- Closes a servo motor's rear; carries bearing, encoder, cap and power cover. 10,000 a year.
- Datum: rear face, distances forward; x, y from the axis.
- Stator joint at 6: outline 99 square, arms 66; spigot 87 f7, 2.1 high, bore 50.4. M5 screws at (43, 26.5), (-26.5, 43), (-43, -26.5), (26.5, -43) press on 8 mm sleeves.
- Bearing 35 x 11, from 5 to 16, must float; wave washer in the 2 mm behind it; 240 N radial. Rotor starts at 17.
- Encoder: 20 mm centring bore; three M2.5 on a 42 circle from 30°, reaching 7.8.
- Cap: four M3 on a 39 square, reaching 5; stator pockets there 9 wide, to 8.7.
- Power cover at y 49.4: M2.5 at x ±10.3, 12 forward; earth M3 at x 3.6, 12.6 forward; lead liner 5.8 square at x -3.8, 11.9 forward. Stator slot below: 27 wide, from y 44, to 16.4.
- About 103 °C, splashed.

Everything at the motor's rear is located from this piece, so the faces that matter are cut together. It is die-cast in A380; the joint face, the 87 register, the bearing bore and the encoder's 20 mm bore are then machined in one set-up.

The wall is 3.5 thick, with a hub reaching 16 forward, 1 short of the rotor. The bearing bore is only 0.005 over size at 20 °C, so the ring can just slide. At 103 °C the aluminium has outgrown the steel by 35 x 0.00001 x 83 = 0.029, which makes the play 0.034; only the wave washer and the O-ring then damp a rattle. A groove of 37.6 takes an O-ring of 1.5 cord; squeezed by 0.2, it keeps the outer ring from creeping round.

Cap and encoder screws end in blind bosses, so their threads open no path for water. A tongue 4.9 thick reaches into the stator's slot. It gives the cover and the earth screw metal threads, and a slot in it lets the three phase leads through.

CAD program (build123d, mm):

```python
"""Rear bracket.

z = 0 is the rear face and z points to the rear, so what the brief counts forward is negative here.
Names that end in _Z are distances behind the motor's mounting face, which lies 73 in front of the rear face.
"""

from functools import cache
from math import cos, radians, sin
from build123d import *

FLANGE_W = 100
LEAD_IN = 0.5
CAST_DRAFT = 1.5
CORE_DRAFT = 3
CAST_R = 0.8
ARM_W, ARM_R, NOTCH_R = 67, 4.5, 6
BODY_END_Z, REAR_T = 67, 6
REAR_W = FLANGE_W - 1.2  # a little inside the drafted body
REAR_FACE_Z = BODY_END_Z + REAR_T
BOLTS = [(43, 26.5), (-26.5, 43), (-43, -26.5), (26.5, -43)]
BOLT_HOLE = 5.5
BOLT_SEAT_D = 10.5
BOLT_SEAT_H = 3
REAR_SPIGOT_D = 87
REAR_BEARING = (15, 35, 11, 21.4)
REAR_HUB_D, REAR_HUB_H, REAR_WALL, REAR_FLOOR, REAR_BORE = 42, 16, 3.5, 3, 20
FLOAT_PLAY = 0.005  # the rear outer ring slides in a greased O-ring, which keeps it from creeping round
CREEP_GROOVE_D = 37.6
CREEP_GROOVE_W = 2
CREEP_Z = 60.2
OUTLET_SCREW_X = 10.3
OUTLET_SCREW_Z = 61
PAD_Y = REAR_W / 2
TONGUE_W = 26
TONGUE_Y = 44.5
TONGUE_Z = 57.1
LEAD_SLOT_X, LEAD_SLOT_W, LEAD_SLOT_Z, BRIDGE_Y = -3.8, 6.2, 64.1, 47.4
EARTH_X = 3.6
EARTH_Z = 60.4
CAP_SCREW_PITCH = 39
CAP_TAP, CAP_DRILL, CAP_BOSS_D, CAP_BOSS_H = 5.8, 6.6, 7, 8.2  # blind, since the screws stand outside the seal
ENCODER_PCD = 42
ENCODER_ANGLE = 30
ENCODER_TAP, ENCODER_DRILL = 9, 10.5


def polar(radius, angle):
    return radius * cos(radians(angle)), radius * sin(radians(angle))


def level(z):
    return Plane.XY.offset(z)


def facing_up(y):
    """A sketch plane square to y: its own x is x, and its own y is -z."""
    return Plane((0, y, 0), x_dir=(1, 0, 0), z_dir=(0, 1, 0))


ENCODER_SCREWS = [polar(ENCODER_PCD / 2, ENCODER_ANGLE + 120 * k) for k in range(3)]
CAP_SCREWS = [(i * CAP_SCREW_PITCH / 2, j * CAP_SCREW_PITCH / 2) for i, j in ((1, 1), (-1, 1), (-1, -1), (1, -1))]


def notched_square(width, arm, arm_r, notch_r):
    with BuildSketch() as outline:
        Rectangle(width, arm)
        Rectangle(arm, width)
        fillet([v for v in outline.vertices() if max(abs(v.X), abs(v.Y)) < width / 2 - 1], notch_r)
        fillet([v for v in outline.vertices() if max(abs(v.X), abs(v.Y)) > width / 2 - 0.01], arm_r)
    return outline.sketch


def half_section(points):
    """A section to revolve about z, from (diameter, z) corners."""
    with BuildSketch(Plane.XZ) as section:
        with BuildLine():
            Polyline([(d / 2, z) for d, z in points], close=True)
        make_face()
    return section.sketch


def drafted(outline, height, angle):
    """An outline on a level plane, extruded along z with sides that lean in by the angle."""
    start = outline.center().Z
    with BuildPart() as prism:
        extrude(outline, amount=abs(height), dir=(0, 0, height))
        sides = [face for face in prism.faces() if abs(face.normal_at().Z) < 0.5]
        draft(sides, Plane((0, 0, start), z_dir=(0, 0, height)), angle)
    return prism.part


def rear_outline():
    return notched_square(REAR_W, ARM_W - 1, ARM_R - 0.5, NOTCH_R + 0.5)


@cache
def rear_casting(stock=0):
    """The rear bracket's body before its bores are cut; z = 0 is its rear face."""
    seat = -REAR_T - stock
    with BuildPart() as body:
        outline = level(-REAR_T) * rear_outline()
        add(drafted(outline, REAR_T, CAST_DRAFT))
        fillet(body.faces().sort_by(Axis.Z)[-1].edges(), 0.8)
        if stock:
            extrude(outline, amount=-stock)
            with BuildSketch(level(seat)):
                Rectangle(TONGUE_W + 1.6, TONGUE_Y, align=(Align.CENTER, Align.MIN))
            extrude(amount=stock, mode=Mode.SUBTRACT)
        # The register with its screw bosses and bearing hub
        with BuildSketch(level(seat)):
            Circle(REAR_SPIGOT_D / 2 - stock / 2)
        extrude(amount=-seat - REAR_WALL, taper=CORE_DRAFT if stock else 0, mode=Mode.SUBTRACT)
        with BuildSketch(level(-REAR_WALL)):
            with Locations(*CAP_SCREWS):
                Circle(CAP_BOSS_D / 2)
        extrude(amount=REAR_WALL - CAP_BOSS_H, taper=CORE_DRAFT)
        with BuildSketch(level(-REAR_WALL)):
            with Locations(*ENCODER_SCREWS):
                Circle(3.1)
        extrude(amount=REAR_WALL - ENCODER_DRILL - 2, taper=CAST_DRAFT)
        with BuildSketch(level(-REAR_WALL)):
            Circle(REAR_HUB_D / 2)
        extrude(amount=REAR_WALL - REAR_HUB_H, taper=CAST_DRAFT)
        floor = body.faces().filter_by(Plane.XY).filter_by_position(Axis.Z, -REAR_WALL - 0.01, 0.01 - REAR_WALL)[0]
        fillet(floor.edges() if stock else floor.inner_wires().edges(), CAST_R)
        if not stock:
            chamfer(body.faces().filter_by(Plane.XY).filter_by_position(Axis.Z, seat - 0.01, seat + 0.01)[0].inner_wires().edges(), 0.3)
        # The tongue that carries the outlet and the earth screw, with a slot for the leads
        with BuildSketch(level(-REAR_T)):
            with Locations((0, TONGUE_Y)):
                Rectangle(TONGUE_W + 1.6, PAD_Y - TONGUE_Y + 0.8, align=(Align.CENTER, Align.MIN))
        tongue = extrude(amount=TONGUE_Z - BODY_END_Z, taper=CAST_DRAFT, mode=Mode.PRIVATE)
        milled = Pos(0, PAD_Y, -REAR_T) * Solid.make_box(TONGUE_W, 10, 20, Plane((-TONGUE_W / 2, -10, -20)))
        add(tongue if stock else tongue & milled)
        with BuildSketch(level(TONGUE_Z - REAR_FACE_Z)):
            with Locations((LEAD_SLOT_X, PAD_Y)):
                Rectangle(LEAD_SLOT_W + 0.4, 16)
        extrude(amount=LEAD_SLOT_Z - TONGUE_Z, taper=CAST_DRAFT, mode=Mode.SUBTRACT)
        with BuildSketch(level(LEAD_SLOT_Z - REAR_FACE_Z)):
            with Locations((LEAD_SLOT_X, BRIDGE_Y)):
                Rectangle(LEAD_SLOT_W - 0.1, 8, align=(Align.CENTER, Align.MAX))
        extrude(amount=REAR_FACE_Z - REAR_WALL - LEAD_SLOT_Z, taper=CORE_DRAFT, mode=Mode.SUBTRACT)
    return body.part


@cache
def make_rear_bracket():
    seat_d = REAR_BEARING[1] + FLOAT_PLAY
    with BuildPart() as bracket:
        add(rear_casting())
        revolve(half_section([
            (0, -REAR_HUB_H), (seat_d + 2 * LEAD_IN, -REAR_HUB_H), (seat_d, LEAD_IN - REAR_HUB_H), (seat_d, -REAR_FLOOR),
            (REAR_BORE, -REAR_FLOOR), (REAR_BORE, 0), (0, 0)]), Axis.Z, mode=Mode.SUBTRACT)
        with BuildSketch(level(CREEP_Z - REAR_FACE_Z)):
            Circle(CREEP_GROOVE_D / 2)
        extrude(amount=CREEP_GROOVE_W / 2, both=True, mode=Mode.SUBTRACT)
        with Locations(*BOLTS):
            CounterBoreHole(BOLT_HOLE / 2, BOLT_SEAT_D / 2, BOLT_SEAT_H)
        with Locations(*CAP_SCREWS):
            Hole(3 / 2, CAP_TAP)
            Hole(2.5 / 2, CAP_DRILL)
        with Locations(*ENCODER_SCREWS):
            Hole(2.5 / 2, ENCODER_TAP)
            Hole(2.05 / 2, ENCODER_DRILL)
        with Locations(facing_up(PAD_Y)):
            with Locations((0, REAR_FACE_Z - OUTLET_SCREW_Z)), GridLocations(2 * OUTLET_SCREW_X, 0, 2, 1):
                Hole(2.5 / 2, PAD_Y - TONGUE_Y + 1)
            with Locations((EARTH_X, REAR_FACE_Z - EARTH_Z)):
                Hole(3 / 2, PAD_Y - TONGUE_Y + 1)
    return bracket.part


result = make_rear_bracket()
```
